- Second rod of a level, double-rod hydraulic cylinder. It gives both sides of the piston the same area and carries the magnet of a position sensor.
- Datum: its free end. The piston's shoulder is 654 mm away.
- The piston has a stud, M42 × 2 and 62 mm long, with a spigot 43.97 mm across and 12 mm long. The joint is drawn up to 80 kN. A 39 × 3 mm O-ring in the spigot, 4 to 8 mm from the shoulder, seals against this rod and keeps the oil, at 210 bar, out of its bore.
- Bush and seals are made for a 70 mm rod. At full stroke only 5 mm stand out beyond the wiper's lip, which must stay on the full diameter.
- The sensor's 10 mm stick enters along the axis and must not touch.
- The magnet ring, 60 × 30 × 15 mm, lies on a 5 mm spacer. Two M4 × 25 screws on a 48 mm circle hold both. Nothing may stand out of the end.
- Four a year.

The sensor stick decides the form: the rod must be hollow. A 30 mm bore leaves 10 mm round the stick, room for the stick to sag. I use ground hollow bar of hardened shaft steel, 70 mm across, hard chromed for the seals.

The piston's end has a 44 mm pilot and an M42 × 2 thread in a socket 71 mm deep. The pilot is bored smooth for the O-ring, and its mouth widens to 45.4 mm to let the ring in uncut. The free end has a recess 60.4 mm across and 29 mm deep. Spacer, magnet and screw heads take 24 mm of it, so all lie 5 mm inside. The screws reach 5 mm into threads 8 mm deep.

Flats for a spanner would spoil the sealing surface. Four 8 mm holes in the recess's floor take a pin spanner instead, before the magnet goes in.

The end tapers from 67 to 70 mm over 4 mm. That eases it through the seals and ends 1 mm before the wiper's lip.

The model, in build123d:

```python
"""Yaw tail rod."""

import math
from typing import NamedTuple
from build123d import *

YAW_STROKE = (280, 280)
ROD_SPARE, TAIL_SPARE = 21, 6  # rod and tail rod that still stand out at their stops, so that each wiper stays on the full diameter
EYE_H = 110
YAW_EYE_H = 140  # keeps the level rod's end off the clevis's lugs and seat
ROD_D = 70
HEAD_L = 125
BOSS_H = 4
HEAD_FACE = HEAD_L - BOSS_H
PILOT_L = 10
PORT_AT = 36
PISTON_L = 50
CUSHION_L = 27
STUD_D, STUD_L, STUD_PITCH = 42, 62, 2
SPIGOT_D = 44
SPIGOT_L = 12
RELIEF_D, RELIEF_W, RELIEF_R = 39, 8, 2
ROD_NECK_D = 67
ROD_TAPER_L = 4
TAIL_ROD_BORE = 30
MAGNET_D = 60
MAGNET_SUNK = 29
MAGNET_CIRCLE = 48
ROD_END_L = 40
TAIL_CAP_L = 117
TAIL_FLANGE_T = 25
TAIL_TUBE_SUNK = 3
SENSOR_PLATE_T = 19
SENSOR_SHELF = 60
TAIL_ROD_LOW = EYE_H + SENSOR_SHELF + SENSOR_PLATE_T + 2  # where the tail rod ends at the inner stop
TAIL_Z = EYE_H + TAIL_CAP_L
ROD_SHOULDER = PISTON_L / 2 + CUSHION_L
PORT_BLOCK_H = 124
MANIFOLD_H = 310
COARSE = {3: 0.5, 4: 0.7, 5: 0.8, 10: 1.5, 12: 1.75, 16: 2, 20: 2.5}
UP = (Align.CENTER, Align.CENTER, Align.MIN)
DOWN = (Align.CENTER, Align.CENTER, Align.MAX)
FACES = {"+X": (1, 0, 0), "-X": (-1, 0, 0), "+Y": (0, 1, 0), "-Y": (0, -1, 0), "+Z": (0, 0, 1), "-Z": (0, 0, -1)}


class Stroke(NamedTuple):
    """What follows along a cylinder from its stroke inward and outward, and from the length of its rod's eye."""

    inward: float
    outward: float
    eye: float

    travel = property(lambda s: s.inward + s.outward)
    tail_rod_z = property(lambda s: TAIL_ROD_LOW + s.inward)
    rear_z = property(lambda s: s.tail_rod_z + s.outward + TAIL_SPARE + HEAD_L)
    barrel = property(lambda s: s.travel + PISTON_L)
    front_z = property(lambda s: s.rear_z + s.barrel - 2 * PILOT_L)
    piston_z = property(lambda s: s.rear_z - PILOT_L + PISTON_L / 2 + s.inward)
    length = property(lambda s: s.front_z + HEAD_L + ROD_SPARE + s.inward + ROD_END_L + s.eye)
    rod = property(lambda s: s.length - s.eye - ROD_END_L - s.piston_z - ROD_SHOULDER)
    tail_rod = property(lambda s: s.piston_z - ROD_SHOULDER - s.tail_rod_z)
    tail_tube = property(lambda s: s.rear_z - HEAD_FACE - TAIL_Z - 2 * (TAIL_FLANGE_T - TAIL_TUBE_SUNK))
    sensor = property(lambda s: 25 * (s.travel // 25 + 1))
    pipe = property(lambda s: s.front_z - s.rear_z + 2 * PORT_AT - (MANIFOLD_H + PORT_BLOCK_H) / 2)


YAW = Stroke(*YAW_STROKE, YAW_EYE_H)


class Holes(NamedTuple):
    """Like holes in one face. thread: (d, pitch, depth); seat: a counterbore's (d, depth); lead: the mouth's chamfer; blind holes end in the drill's point."""

    name: str
    face: str
    spots: list
    d: float
    depth: float
    thread: tuple = ()
    seat: tuple = ()
    through: bool = False
    lead: float = 0
    reamed: bool = False

    mouth = property(lambda h: (h.seat or h.thread or (h.d,))[0])


class Round(NamedTuple):
    """A turned section about Z. outline: (d, z) or (d, z, chamfer); grooves: (d at the mouth, d at the floor, z, z); threads: (male, d, pitch, z, z);
    reliefs: a stud's rounded grooves, (z, z)."""

    outline: list
    grooves: list = []
    threads: list = []
    reliefs: list = []


def tapped(name, face, spots, size, depth, drilled=None, through=False, seat=()):
    d, pitch = size if isinstance(size, tuple) else (size, COARSE[size])
    core = round(d - pitch - 0.01, 1)
    return Holes(name, face, spots, core, drilled or depth + (0 if through else 3 * pitch), (d, pitch, depth), seat, through)


def at_z(spots, z):
    return [(x, y, z) for x, y in spots]


def circle_of(d, count, start=0.0):
    return [(d / 2 * math.cos(a), d / 2 * math.sin(a)) for a in (math.radians(start + 360 * k / count) for k in range(count))]


def drill(*patterns):
    for holes in patterns:
        with Locations(*(Plane(spot, z_dir=FACES[holes.face]) for spot in holes.spots)):
            if holes.lead:
                Cone(holes.mouth / 2, holes.mouth / 2 + holes.lead, holes.lead, align=DOWN, mode=Mode.SUBTRACT)
            if holes.seat:
                Hole(holes.seat[0] / 2, holes.seat[1])
            if holes.thread:
                Hole(holes.thread[0] / 2, holes.thread[2])
            Hole(holes.d / 2, holes.depth)
            if not holes.through:
                with Locations(Pos(0, 0, -holes.depth) * Rot(180, 0, 0)):
                    Cone(holes.d / 2, 0, 0.3 * holes.d, align=UP, mode=Mode.SUBTRACT)


def corners(outline):
    """The (radius, z) points of an outline, with its chamfers."""
    points, out = [Vector(p[0] / 2, p[1]) for p in outline], []
    for k, (given, p) in enumerate(zip(outline, points)):
        neighbours = (points[k - 1], points[(k + 1) % len(points)])
        out += [p + (q - p).normalized() * given[2] for q in neighbours] if len(given) > 2 else [p]
    return [(p.X, p.Y) for p in out]


def half_section(shape):
    with BuildSketch(Plane.XZ) as section:
        Polygon(*corners(shape.outline), align=None)
        for mouth, floor, z0, z1 in shape.grooves:
            with Locations(((mouth + floor) / 4, (z0 + z1) / 2)):
                Rectangle(abs(mouth - floor) / 2, z1 - z0, mode=Mode.SUBTRACT)
        for z0, z1 in shape.reliefs:
            with Locations((RELIEF_D / 2, z0)):
                RectangleRounded(RELIEF_W, z1 - z0, RELIEF_R, align=Align.MIN, mode=Mode.SUBTRACT)
    return section.sketch


def turned(shape, *patterns):
    with BuildPart() as part:
        revolve(half_section(shape), Axis.Z)
        drill(*patterns)
    return part.part


MAGNET_SCREWS = circle_of(MAGNET_CIRCLE, 2)
MAGNET_HOLES = tapped("magnet screws", "-Z", at_z(MAGNET_SCREWS, MAGNET_SUNK), 4, 8)
TAIL_ROD_SPANNER_HOLES = Holes("pin spanner", "-Z", at_z(circle_of(MAGNET_CIRCLE - 2, 4, 45), MAGNET_SUNK), 8, 10)
SOCKET_L, SOCKET_PILOT_L = STUD_L + 9, SPIGOT_L + 1
SOCKET = [(STUD_D, SOCKET_L), (STUD_D, SOCKET_PILOT_L + 1), (SPIGOT_D, SOCKET_PILOT_L), (SPIGOT_D, 2), (SPIGOT_D + 1.4, 0)]  # from its floor to its mouth


def tail_rod_shape(stroke):
    top = stroke.tail_rod
    return Round([(TAIL_ROD_BORE, MAGNET_SUNK), (MAGNET_D + 0.4, MAGNET_SUNK), (MAGNET_D + 0.4, 0, 0.5), (ROD_NECK_D, 0), (ROD_D, ROD_TAPER_L), (ROD_D, top, 1),
                  *((d, top - z) for d, z in SOCKET[::-1]), (TAIL_ROD_BORE, top - SOCKET_L)],
                 [(STUD_D, STUD_D + 0.6, top - SOCKET_L, top - SOCKET_L + 6)], [(False, STUD_D, STUD_PITCH, top - SOCKET_L + 6, top - SOCKET_PILOT_L - 1)])


result = turned(tail_rod_shape(YAW), MAGNET_HOLES, TAIL_ROD_SPANNER_HOLES)
```
